This plate is the upper side of one frame of a hand clamp, and links its hinge, its mould carrier and its handle. Take the hinge axis as datum, x outward, y forward, z up from the frame's mid-plane. The 10 mm hinge rivet also passes through the other frame's web, a flat plate with a 15 mm radius lobe whose underside is at z = 13; this web's lobe must turn just beneath it. A carrier plate's back face lies at y = 36, from x = 25.6 to 50.6. An 8 mm handle rivet sits at x = 47.5, y = -57. On it turns a handle head 20 mm wide, reaching z = 12.5, which this web must stop when its inner end has swung 3.4 degrees forward of square. A support arm begins at x = 65, and its 12 mm thick stub runs inward from there to x = 33, behind the carrier plate and under this web, with its top at z = 12.75. The web carries 2.3 kN at the hinge and 1.3 kN at the handle rivet. We need 1,000 a year.

The lobe has to sit lower than the tail, so I joggle one 3 mm plate instead of welding on a spacer. S355 welds well and laser cuts cleanly. The joggle is 3.15 mm, one thickness plus 0.15 mm of play, made by two 15 degree bends of 6 mm inside radius. The first bend begins at x = 17, clear of the other web's 15 mm lobe. The second ends at x = 30.7, short of the arm's stub, which the tail clears by 0.25 mm.

The joggle also makes the stop. The lowered part reaches 2.65 mm into the height of the handle head, so its rear edge, with its corner at x = 15, y = -45, catches the head at the right angle. The tail stays at full height and leaves the head 0.5 mm of room.

Bearing stress is 2,300 / (10 x 3) = 77 MPa in the hinge hole. The tail keeps 8 mm of steel outside the handle rivet's hole. The straight front edge butts against the carrier plate for welding.

CAD program (OpenSCAD, mm):

```openscad
// Upper right web. The origin is on the hinge axis, at half the tail's thickness: 14.5 mm above the frame's mid-plane.

$fn = 96;
eps = 0.01;

WEB_T = 3;
WEB_GAP = 26;
LOBE_R = 15;
LOBE_PLAY = 0.15; // a side: spacers in the welding jig set the gap between the webs, so that the mould halves meet level
TAIL_IN = 33;
TAIL_Y = 57;
TAIL_R = 12;
SHOULDER_X = 15;
JOGGLE_X = 18;
JOGGLE_ANGLE = 15;
JOGGLE_R = 6;
PLATE_Y = 36;
MAIN_D = 10;
PIVOT_D = 8;
LINK = 48;
SQUEEZE = 0.5; // the toggle links, which run from the handle rivets to a knee between the frames, are this much a side too long for the shut mould: they take up the play and spring the mould carriers
OVER_CENTRE = 3; // degrees that the links go past straight
HEAD_W = 20;
TAIL_X = LINK - SQUEEZE;
WEB_OUT = TAIL_X + TAIL_R;
JOGGLE = WEB_T + LOBE_PLAY;
JOGGLE_END = JOGGLE_X + JOGGLE / tan(JOGGLE_ANGLE);

// How far each frame stands open when the links stand at the angle knee from straight.
function swing(knee) = atan2(TAIL_X, TAIL_Y) - asin(LINK * cos(knee) / norm([TAIL_X, TAIL_Y]));

STOP_ANGLE = OVER_CENTRE - swing(-OVER_CENTRE);
LEDGE_Y = -TAIL_Y + HEAD_W / 2 / cos(STOP_ANGLE) + (TAIL_X - SHOULDER_X) * tan(STOP_ANGLE);

function arc(centre, r, from, to, steps = 8) =
    [for (i = [0:steps]) let (a = from + (to - from) * i / steps) centre + r * [cos(a), sin(a)]];

// A wide strip with a joggle, bent with the inner radius JOGGLE_R.
module bent_strip(drop) {
    half = WEB_T / 2;
    setback = (JOGGLE_R + half) * tan(JOGGLE_ANGLE / 2);
    start = -2 * LOBE_R;
    end = WEB_OUT + TAIL_R;
    bend_1 = [JOGGLE_X - setback, drop + half + JOGGLE_R];
    bend_2 = [JOGGLE_END + setback, -half - JOGGLE_R];

    rotate([90, 0, 0])
        linear_extrude(4 * TAIL_Y, center = true)
            polygon(concat(
                [[start, drop - half]],
                arc(bend_1, JOGGLE_R + WEB_T, -90, JOGGLE_ANGLE - 90),
                arc(bend_2, JOGGLE_R, 90 + JOGGLE_ANGLE, 90),
                [[end, -half], [end, half]],
                arc(bend_2, JOGGLE_R + WEB_T, 90, 90 + JOGGLE_ANGLE),
                arc(bend_1, JOGGLE_R, JOGGLE_ANGLE - 90, -90),
                [[start, drop + half]]
            ));
}

module web_blank(lobe_hole, tail_hole, ledge_x) {
    front = [SHOULDER_X, PLATE_Y];
    ledge = [ledge_x, LEDGE_Y];

    linear_extrude(2 * WEB_GAP, center = true)
        difference() {
            union() {
                // lobe and plate
                hull() {
                    circle(LOBE_R);
                    polygon([front, ledge, [WEB_OUT, LEDGE_Y]]);
                    translate([WEB_OUT - WEB_T, PLATE_Y - WEB_T]) circle(WEB_T);
                }
                // tail
                hull() {
                    for (x = [TAIL_IN + TAIL_R, TAIL_X])
                        translate([x, -TAIL_Y]) circle(TAIL_R);
                    translate([TAIL_IN, LEDGE_Y]) square([WEB_OUT - TAIL_IN, WEB_T]);
                }
                // fillet between ledge and tail
                translate([TAIL_IN - WEB_T, LEDGE_Y - WEB_T])
                    difference() {
                        square(WEB_T + eps);
                        circle(WEB_T);
                    }
            }
            circle(d = lobe_hole);
            translate([TAIL_X, -TAIL_Y]) circle(d = tail_hole);
        }
}

drop = -JOGGLE;
tail_hole = PIVOT_D;
ledge_x = SHOULDER_X;

intersection() {
    bent_strip(drop);
    web_blank(MAIN_D, tail_hole, ledge_x);
}
```
